- Job: shows the brand in its own colour on the outside of a chainsaw's starter cover, and hides the open end of an 8 mm hole in the middle of its seat.
- Seat (datum: its centre and floor): a flat round recess, 69.5 mm across at the floor and widening slightly, inside a ring that rises 1.5 mm.
- Two holes go through the 2.2 mm metal floor, 20 mm either side of the centre. They measure 4.6 mm at the seat and 4.9 mm at the underside. Behind each there is 9 mm of clear width between ribs.
- The underside can be reached during assembly, before other parts cover it.
- Loads: knocks, vibration and hand pressure only.
- Sun, rain, fuel splashes, -30 to 70 °C.
- 50,000 a year.

Colour that has to survive sun and knocks should go right through the piece, so the badge is moulded in a UV-stabilised PC/PBT, coloured right through, which stands both sun and petrol. It is a plain disc 69 mm across, which leaves 0.25 mm all round in the recess. At 2 mm thick it stands 0.5 mm above the ring, with its edge rounded by 0.8 mm.

Two studs go through the cover and are heat-staked behind it, which saves screws and glue. They are 4 mm thick with a 2 mm bore. The bore keeps the plastic thin at their roots, so that no sink mark shows on the face, and it lets the ends roll over easily. The finished heads are 6.5 mm across and 1 mm thick: wider than the 4.9 mm holes, and clear of the ribs.

ASA weathers well too, but the aromatics in pump petrol attack it: splashes would dull the face and, where they creep behind the disc, crack the staked studs. The mould is cut for the PC/PBT's shrinkage, and the staking tool is set to soften its PBT, which melts at about 220 °C.

CAD program (CadQuery, mm):

```python
"""Badge. A disc with two hollow studs, whose ends are rolled over inside the cover.
Moulded in UV-stabilised PC/PBT, coloured right through; the sizes are the finished piece's, without shrinkage."""

from math import radians, tan
import cadquery as cq

wall = 2.2
badge_r, badge_t = 34.5, 2
stud_x, stud_d, stud_bore, stud_head_d, stud_head_h = 20, 4, 2, 6.5, 1
mould_draft = 0.6


def slope(angle):
    return tan(radians(angle))


staked = True

rolled_l = stud_head_h * (stud_head_d ** 2 - stud_bore ** 2) / (stud_d ** 2 - stud_bore ** 2)
length = wall + (stud_head_h if staked else rolled_l)
lean = length * slope(mould_draft)

stud = cq.Workplane(obj=cq.Solid.makeCone(stud_d / 2 - lean, stud_d / 2, length))
if staked:
    stud = stud.union(cq.Workplane("XY").circle(stud_head_d / 2).extrude(stud_head_h))
bore = cq.Workplane(obj=cq.Solid.makeCone(stud_bore / 2 + lean, stud_bore / 2, length))
stud = stud.cut(bore)

badge = cq.Workplane("XY").circle(badge_r).extrude(badge_t).faces(">Z").edges().fillet(0.8)
for x in (-stud_x, stud_x):
    badge = badge.union(stud.translate((x, 0, -length)))

result = badge
```
